- Closes the electronics case on the back of a walking exoskeleton and anchors both halves of its waist belt.
- Datum: middle of the case's lower edge, at the tips of its bosses; x across, y up.
- Case: 160 mm wide at the bottom, 141 at the top, 78 high. Bosses for 2.9 mm tapping screws at (±71, 9), (±43.5, 7), (±63.5, 63), (±40, 63). A wet bay behind y 51 must drain. The case's rim lies 1 mm behind the boss tips and seals on a 1.5 mm foam gasket, stuck to the lid, with a 78 x 38 mm window centred at y 25 and holes for bosses and drain.
- Belt halves: 78 mm high, 7 thick, centred at y 69. Each end grips a 48 x 74 mm hook patch, 3 thick, from x 3 to 51, punched 7 mm for the screw head at (±40, 63). The belt must slide when its end is peeled off.
- At the belt's widest setting a patch lets go at about 260 N sideways.
- A back pad hangs in front of the belt at x ±60, on four 11 x 28 mm patches, and must not grip it.
- Rain and sweat; 30,000 a year.

Lid and belt anchor can be one moulding in PA6-GF30, which saves a bracket and its screws. The 2 mm plate follows the case below. Above, it grows to 141 x 87 mm, so each hook patch is backed over its full 74 mm.

Just outboard of each patch stands a keeper, a bridge 12 mm wide. Its opening is 79 x 11.5 mm: the belt and patch take 10 mm, which leaves 1.5 mm of play for sliding. The bridge is 2.4 mm thick on 3 mm legs, and its outer face carries the back pad clear of the belt. Two side cores form the openings, which taper by 1° for release.

The screws at x ±63.5 lie under the keepers, so each bridge has a notch 6 mm across in its outboard edge for screw and driver. A 3 mm hole at y 51 drains the bay.

CAD program (CadQuery, mm):

```python
"""Lumbar lid. Shuts the housing and is the belt's back plate.

y = 0 is the hip axis, 42 below the brief's datum. The boss tips are at z = 2, and z points into the case.
"""

import math
import cadquery as cq


def tan(degrees):
    return math.tan(math.radians(degrees))


LEFT, RIGHT = -1, 1
SIDES = (LEFT, RIGHT)
DRAFT = 1
CLEAR = {1.6: 1.8, 2: 2.2, 2.5: 2.7, 3: 3.4, 4: 4.5}
CLOTH_T = 1
BELT_FOAM_T = 6
BELT_TAPE, KEEPER_X, KEEPER_W, KEEPER_LEG, KEEPER_T, KEEPER_PLAY = (48, 74, 3), 60, 12, 3, 2.4, 1.5
BELT_T = BELT_FOAM_T + CLOTH_T
BELT_ROWS = [(0, 72, 150), (63, 72, 150), (110, 76, 150), (155, 79, 152), (199, 63, 155), (238, 43, 157), (250, 45, 157), (272, 71, 157), (306, 81, 155), (346, 85, 145),
             (396, 92, 143), (406, 96, 141), (410, 103, 135)]  # way round, bottom, top
WALL = 2
CASE_CORNER = 8
CASE_OUTLINE = [(80, 42), (80, 70), (70.5, 120)]  # one half
CASE_SCREWS = [(side * x, y) for x, y in ((71, 51), (43.5, 49), (63.5, 105), (40, 105)) for side in SIDES]
CASE_BOSS = 5.8
GASKET_WINDOW = (78, 38)
LID_RIB = (76, 1.2, 2.5)
DRAIN_Y = 93
DRAIN_D = 3
MAIN_Y = 67


def oblong(width, height, radius):
    return cq.Sketch().rect(width, height).vertices().fillet(radius)


def case_outline():
    points = CASE_OUTLINE + [(-x, y) for x, y in reversed(CASE_OUTLINE)]
    return cq.Sketch().polygon(points + points[:1]).vertices().fillet(CASE_CORNER)


KEEPER_Y, KEEPER_SLOT = sum(BELT_ROWS[0][1:]) / 2, (BELT_ROWS[0][2] - BELT_ROWS[0][1] + 1, BELT_TAPE[2] + BELT_T + KEEPER_PLAY)
KEEPER_FACE = -KEEPER_SLOT[1] - KEEPER_T


def keeper_slot(reach=KEEPER_W + 1):
    """The wing's way under the right keeper."""

    def section(more):
        half, bottom = KEEPER_SLOT[0] / 2 + more, -KEEPER_SLOT[1] - more
        return [(KEEPER_Y - half, bottom), (KEEPER_Y + half, bottom), (KEEPER_Y + half, 0), (KEEPER_Y - half, 0)]

    return (
        cq.Workplane("YZ", origin=(KEEPER_X - KEEPER_W / 2 - 0.5, 0, 0))
        .polyline(section(0)).close()
        .workplane(offset=reach)
        .polyline(section(reach * tan(DRAFT))).close()
        .loft(ruled=True)
    )


span = KEEPER_SLOT[0] + 2 * KEEPER_LEG

plate = cq.Workplane("XY", origin=(0, 0, WALL)).placeSketch(case_outline()).extrude(-WALL, taper=3)
back = (
    cq.Workplane("XY", origin=(0, KEEPER_Y, WALL))
    .placeSketch(oblong(2 * CASE_OUTLINE[-1][0], span + 2, 2))
    .extrude(-WALL, taper=3)
)

# the screw's boss passes through the keeper, wider toward the keeper's face
boss_way = (
    cq.Workplane("XY", origin=(*CASE_SCREWS[5], KEEPER_FACE))
    .circle((CASE_BOSS + 0.2) / 2 + KEEPER_T * tan(DRAFT))
    .extrude(KEEPER_T, taper=DRAFT)
)
keeper = (
    cq.Workplane("XY", origin=(KEEPER_X, KEEPER_Y, 0))
    .placeSketch(oblong(KEEPER_W, span, 1))
    .extrude(KEEPER_FACE, taper=DRAFT)
    .cut(keeper_slot())
    .cut(boss_way)
)

part = plate.union(back).union(keeper).union(keeper.mirror("YZ"))

for way in (-1, 1):
    rib = (
        cq.Workplane("XY", origin=(0, MAIN_Y + way * (GASKET_WINDOW[1] / 2 - 1), WALL))
        .placeSketch(oblong(*LID_RIB[:2], 0.4))
        .extrude(LID_RIB[2], taper=2)
    )
    part = part.union(rib)

screw_holes = cq.Workplane("XY").pushPoints(CASE_SCREWS).circle(CLEAR[3] / 2).extrude(WALL)
drain = cq.Workplane("XY").center(0, DRAIN_Y).circle(DRAIN_D / 2).extrude(WALL)

result = part.cut(screw_holes).cut(drain)
```
